This bracket is the upper jaw of a desk punch: it carries the lever's pivot and guides one punch pin. Datum: the pivot axis at mid-width; y to the rear, z up.

- Pivot rivet: 4 mm, pulling up 600 N.
- Drive rivet: 4 mm, swinging at radius 8.6 from (y 7.9, z 3.4) to (8.1, -2.8). Stop it at both ends.
- Pin: 5.52 mm, upright at y = 9.8. Its die is in the table at z = -11.5; keep it within 0.025 mm of centre there.
- Paper: slides in from the front and needs 2.5 mm above the table. Stop sheets lying more than 1 mm up at y = 21.3.
- Mounting: a flat pad at z = -9 from y = 26.7 back, with a 2.6 mm hole at y = 49.5.
- Lever cheeks: 14.6 mm apart. Its top comes down to z = 7.4.
- Return spring: 10 mm wide, round the pivot, one leg pushing down.

A million a year.

Paper passes underneath, so the bracket is a cantilever from the pad: 600 N x 26.7 mm = 16 Nm at the pad's edge. A channel open upward resists that with its walls, which stand 13 mm tall there and taper to the tail. It is 1.5 mm S355 from a progressive die, 13.8 mm wide, leaving 0.4 mm a side in the lever.

The floor alone would let the pin tilt into its die. A tongue sheared from one wall's top edge and folded across makes a second guide, with its top at z = 7. Both guide holes are 5.55 mm, reamed in line with the die after welding.

Slots 5.2 mm wide in the walls let the drive rivet swing, and their ends stop it. The pivot holes are 4.3 mm, to allow for paint and bends.

The floor's front turns up 30° to lead the stack in. A tab lanced down to 0.6 mm above the table stops the upper sheets. A half-sheared 2.5 mm peg locates the tail.

The part in FreeCAD (millimetres):

```python
"""Bracket."""

import FreeCAD as App
import Part
from FreeCAD import Vector
from math import cos, pi, radians, sin, tan

GUIDE_D = 5.55
PIN_Y = 9.8  # a little behind the drive rivet, which lies in a notch in the pin's front
MARGIN = 11.5  # hole centre to the paper's edge, 12 +-1 in ISO 838
STOP_Y = PIN_Y + MARGIN
PAPER_SLOT = 2.5  # takes 22 sheets
PIVOT_H = 11.5  # above the table
CRANK = 8.6  # pivot rivet to drive rivet
CRANK_RISE = 23
SWING = 42
DRIVE_Y, DRIVE_UP = CRANK * cos(radians(CRANK_RISE)), CRANK * sin(radians(CRANK_RISE))
DRIVE_DOWN = CRANK * sin(radians(CRANK_RISE - SWING))
STROKE = DRIVE_UP - DRIVE_DOWN
PEG_Y = 49.5
PEG_D = 2.5
PEG_H = 0.8
REACH = 120  # beyond any piece
RIVET_D = 4
BRACKET_T, BRACKET_W, BEND_R, BEND_K = 1.5, 13.8, 1.2, 0.38
FLOOR_Z, FLOOR_FRONT, FLOOR_REAR = PAPER_SLOT - PIVOT_H, 3, 54.5
WALL_TOP, WALL_REAR, WALL_FOOT = 6.9, 55.5, FLOOR_Z + BEND_R + BRACKET_T
LANCE_Y = 7  # from here to its relief, the upper guide is sheared from the wall's top edge
WALL_TAIL = [(FLOOR_REAR, WALL_FOOT + 0.1, 0), (WALL_REAR, -5, 1.2), (WALL_REAR, -1.6, 2.5), (13, WALL_TOP, 0)]
WALL_EAR = [(LANCE_Y, WALL_TOP, 0), (-4.8, 4, 4), (-4.8, -3.6, 4), (FLOOR_FRONT, WALL_FOOT + 0.5, 0.6)]  # round the pivot
PIVOT_PLAY = 0.3  # before paint
DRIVE_SLOT_Y, DRIVE_SLOT_W, DRIVE_SLOT_R = (DRIVE_Y + CRANK) / 2, 5.2, 2.2  # its ends stop the lever
GUIDE_TOP, GUIDE_R, GUIDE_SIDE, GUIDE_FRONT, GUIDE_REAR = 7, 4.3, 4.4, 15, 22  # upper guide, folded from one wall
TONGUE = [(-GUIDE_R, GUIDE_REAR, 4), (-GUIDE_R, PIN_Y - GUIDE_R, 4), (GUIDE_R - 1, PIN_Y - GUIDE_R, 2), (GUIDE_SIDE, LANCE_Y, 0)]
RELIEF_W, RELIEF_Z = 1.6, GUIDE_TOP - BEND_R - 1.5 * BRACKET_T
LIP_Y, LIP_W, LIP_L, LIP_ANGLE = 2.4, 6, 2.2, 30  # the floor's front is turned up to lead the stack in
TAB_W, TAB_L = 4, 0.7  # a tab, lanced down from the floor, stops the upper sheets
BEND_ARC = pi / 2 * (BEND_R + BEND_K * BRACKET_T)  # what a square bend takes of the flat


def outline(corners):
    """A polygon from corners (u, v, radius)."""
    points = [Vector(u, v, 0) for u, v, _ in corners]
    starts, arcs, ends = [], [], []
    for i, (_, _, radius) in enumerate(corners):
        point = points[i]
        if not radius:
            starts.append(point)
            arcs.append(None)
            ends.append(point)
            continue
        back = (points[i - 1] - point).normalize()
        ahead = (points[(i + 1) % len(points)] - point).normalize()
        angle = back.getAngle(ahead) / 2
        start = point + back * (radius / tan(angle))
        end = point + ahead * (radius / tan(angle))
        middle = point + (back + ahead).normalize() * (radius / sin(angle) - radius)
        starts.append(start)
        arcs.append(Part.Arc(start, middle, end).toShape())
        ends.append(end)
    edges = []
    for i, arc in enumerate(arcs):
        edges.append(Part.LineSegment(ends[i - 1], starts[i]).toShape())
        if arc:
            edges.append(arc)
    return Part.Face(Part.Wire(edges))


def across(corners):
    """An outline in (y, z), extruded across the whole bracket."""
    face = outline(corners).rotated(Vector(0, 0, 0), Vector(1, 1, 1), 120)
    return face.translated(Vector(-BRACKET_W, 0, 0)).extrude(Vector(2 * BRACKET_W, 0, 0))


def trough(width, bottom, radius):
    """A long block on that bottom, its lower edges rounded."""
    face = outline([
        (-width / 2, bottom, radius),
        (width / 2, bottom, radius),
        (width / 2, bottom + REACH, 0),
        (-width / 2, bottom + REACH, 0),
    ]).rotated(Vector(0, 0, 0), Vector(1, 0, 0), 90)
    return face.translated(Vector(0, -REACH, 0)).extrude(Vector(0, 2 * REACH, 0))


def bent_strip(origin, ahead, up, angle, length, width):
    """The bracket's sheet as it leaves the origin ahead and turns up by that angle."""
    turn = radians(angle)
    outer = BEND_R + BRACKET_T

    def at(radius, a, along=0):
        """A point on the bend, or that far along the straight after it."""
        return (
            origin
            + Vector(-width / 2, 0, 0)
            + ahead * (radius * sin(a) + along * cos(a))
            + up * (BEND_R + BRACKET_T / 2 - radius * cos(a) + along * sin(a))
        )

    edges = [
        Part.Arc(at(outer, 0), at(outer, turn / 2), at(outer, turn)).toShape(),
        Part.LineSegment(at(outer, turn), at(outer, turn, length)).toShape(),
        Part.LineSegment(at(outer, turn, length), at(BEND_R, turn, length)).toShape(),
        Part.LineSegment(at(BEND_R, turn, length), at(BEND_R, turn)).toShape(),
        Part.Arc(at(BEND_R, turn), at(BEND_R, turn / 2), at(BEND_R, 0)).toShape(),
        Part.LineSegment(at(BEND_R, 0), at(outer, 0)).toShape(),
    ]
    return Part.Face(Part.Wire(edges)).extrude(Vector(width, 0, 0))


half, outer_r = BRACKET_W / 2, BEND_R + BRACKET_T
fold_x, fold_z, floor_z = half - outer_r, GUIDE_TOP - outer_r, FLOOR_Z + BRACKET_T / 2

# Channel, cut to the walls' outline
channel = trough(BRACKET_W, FLOOR_Z, outer_r)
inside = trough(BRACKET_W - 2 * BRACKET_T, FLOOR_Z + BRACKET_T, BEND_R)
walls = across([(FLOOR_FRONT, FLOOR_Z, 0), (FLOOR_REAR, FLOOR_Z, 0), *WALL_TAIL, *WALL_EAR])
pivot_hole = Part.makeCylinder(
    (RIVET_D + PIVOT_PLAY) / 2, 2 * BRACKET_W, Vector(-BRACKET_W, 0, 0), Vector(1, 0, 0)
)
slot_front, slot_rear = DRIVE_SLOT_Y - DRIVE_SLOT_W / 2, DRIVE_SLOT_Y + DRIVE_SLOT_W / 2
slot_bottom, slot_top = DRIVE_DOWN - RIVET_D / 2, DRIVE_UP + RIVET_D / 2
drive_slot = across([
    (slot_front, slot_bottom, DRIVE_SLOT_R),
    (slot_rear, slot_bottom, DRIVE_SLOT_R),
    (slot_rear, slot_top, DRIVE_SLOT_R),
    (slot_front, slot_top, DRIVE_SLOT_R),
])
bracket = channel.cut(inside).common(walls).cut(pivot_hole).cut(drive_slot)

# Upper guide: reliefs, bend and tongue
for y in (GUIDE_FRONT - RELIEF_W / 2, GUIDE_REAR + RELIEF_W / 2):
    relief_end = Vector(0, y, RELIEF_Z + RELIEF_W / 2)
    relief = Part.makeBox(half, RELIEF_W, GUIDE_TOP - RELIEF_Z, relief_end - Vector(0, RELIEF_W / 2, 0))
    relief = relief.fuse(Part.makeCylinder(RELIEF_W / 2, half, relief_end, Vector(1, 0, 0)))
    bracket = bracket.cut(relief)
fold_gap = Part.makeBox(half, GUIDE_REAR - GUIDE_FRONT, outer_r, Vector(0, GUIDE_FRONT, fold_z))
bend = Part.makePlane(
    BRACKET_T, GUIDE_REAR - GUIDE_FRONT, Vector(fold_x + BEND_R, GUIDE_FRONT, fold_z)
).revolve(Vector(fold_x, 0, fold_z), Vector(0, -1, 0), 90)
relief_y = GUIDE_FRONT - RELIEF_W / 2
tongue = (
    outline([*TONGUE, (GUIDE_SIDE, relief_y, 0), (fold_x, relief_y, 0), (fold_x, GUIDE_REAR, 0)])
    .translated(Vector(0, 0, GUIDE_TOP - BRACKET_T))
    .extrude(Vector(0, 0, BRACKET_T))
)
relief_end = Vector(fold_x + RELIEF_W / 2 - BRACKET_T / 2, relief_y, GUIDE_TOP - 2 * BRACKET_T)
tongue_relief = Part.makeBox(
    BRACKET_T, RELIEF_W, 4 * BRACKET_T, relief_end - Vector(0, RELIEF_W / 2, 0)
).fuse(Part.makeCylinder(RELIEF_W / 2, 4 * BRACKET_T, relief_end))
bracket = bracket.cut(fold_gap).fuse(bend).fuse(tongue.cut(tongue_relief))
# both guide holes, in line
bracket = bracket.cut(Part.makeCylinder(GUIDE_D / 2, 2 * REACH, Vector(0, PIN_Y, -REACH)))

# Lip, paper stop and peg
lip_root = Part.makeBox(LIP_W, FLOOR_FRONT - LIP_Y, BRACKET_T, Vector(-LIP_W / 2, LIP_Y, FLOOR_Z))
lip = bent_strip(Vector(0, LIP_Y, floor_z), Vector(0, -1, 0), Vector(0, 0, 1), LIP_ANGLE, LIP_L, LIP_W)
bracket = bracket.fuse(lip_root).fuse(lip)

tab_gap = Part.makeBox(TAB_W, BEND_ARC + TAB_L, BRACKET_T, Vector(-TAB_W / 2, STOP_Y - BEND_R, FLOOR_Z))
tab = bent_strip(Vector(0, STOP_Y - BEND_R, floor_z), Vector(0, 1, 0), Vector(0, 0, -1), 90, TAB_L, TAB_W)
bracket = bracket.cut(tab_gap).fuse(tab)

peg = Part.makeCylinder(PEG_D / 2, BRACKET_T, Vector(0, PEG_Y, FLOOR_Z - PEG_H))
bracket = bracket.fuse(peg).cut(peg.translated(Vector(0, 0, BRACKET_T)))

result = bracket.removeSplitter()
Part.show(result)
```
